The switch cabinet, about 60 kg, slides into the cart's front end and rests on a rail at each side. The same rail is the lower flange of the inner side wall. Take x from the cart's front edge, y from its centre line, z from the floor.

The wall is 15 thick, from y 385 to 400, and its lower edge is at z 170. At x 1133 the rail meets a wheel seat 15 thick that spans y 335 to 435. The cabinet's floor lies at z 170, from x 72 to 322, and reaches out to y 360. It has M6 threads at x 130 and 270, y 332, for bolts from below. The cabinet's door hangs down to z 165 and fills x 65 to 85; it must open freely. A cable shelf is welded on top from x 345, out to y 373.

Sixty a year, left and right together.

As a flange it only has to carry on the wheel seat's section, so it is a strip of 15 mm S235, 100 mm wide and 1043 mm long. It starts at x 90, 5 mm behind the door's rim.

At that width the cabinet would rest on only 25 mm, and the bolts at y 332 would miss the edge. A tab 30 mm wide along the first 240 mm brings the edge in to y 305. The cabinet then has 55 mm of seat, with the bolts near its middle. Behind the tab the plain strip gives the cable shelf 38 mm.

The two holes are 10 mm, with a washer 18 mm wide under each M6 head. The cabinet's threads on the two sides are 664 mm apart, and over that the welded frame can be 2 mm out. The usual 6.6 mm holes would forgive only 0.6 mm; these forgive 4 mm. The outline is flat, so one laser-cut piece serves both sides: turned over, it fits the other wall.

The part in FreeCAD (millimetres):

```python
"""Cabinet rail. The inner web's front flange, widened where it carries the cabinet.

The origin is the middle of the plain strip's underside, at x 611.5, y 385, z 155 in the cart. The tab points to -y, toward the cart's centre line.
"""

import math
import FreeCAD as App
import Part
from FreeCAD import Vector

PLATE = 15
WHEEL_Y, GIRDER = 605, 425  # the girder's width between web centres
INNER_Y = WHEEL_Y - GIRDER / 2
FLANGE_W = 100
FLANGE_OUT = 50
FLANGE_Y = FLANGE_W / 2 - FLANGE_OUT - PLATE / 2  # the flange's middle, from the web's
AXLE_X = 1510
SEAT_N = 188
SEAT_S = 330
SEAT_TOP = SEAT_N + PLATE
SEAT_HALF = math.ceil((SEAT_TOP + SEAT_S) / 2**0.5)
RAIL_HOLE_D = 10  # wide for M6, as the welded frame can be 2 out; an 18 washer goes under each head
RAIL_X, RAIL_TAB, RAIL_BOLTS = 90, (240, 30), [(130, 332), (270, 332)]

RAIL_SPAN = (RAIL_X, AXLE_X - SEAT_HALF)
INNER_FLANGE_Y = INNER_Y + FLANGE_Y
RAIL_HOLES = [(x - sum(RAIL_SPAN) / 2, y - INNER_FLANGE_Y) for x, y in RAIL_BOLTS]

length = RAIL_SPAN[1] - RAIL_SPAN[0]
strip = Part.makeBox(length, FLANGE_W, PLATE, Vector(-length / 2, -FLANGE_W / 2, 0))
tab = Part.makeBox(*RAIL_TAB, PLATE, Vector(-length / 2, -FLANGE_W / 2 - RAIL_TAB[1], 0))
rail = strip.fuse(tab).removeSplitter()
for x, y in RAIL_HOLES:
    rail = rail.cut(Part.makeCylinder(RAIL_HOLE_D / 2, PLATE, Vector(x, y, 0)))

result = rail
Part.show(result)
```
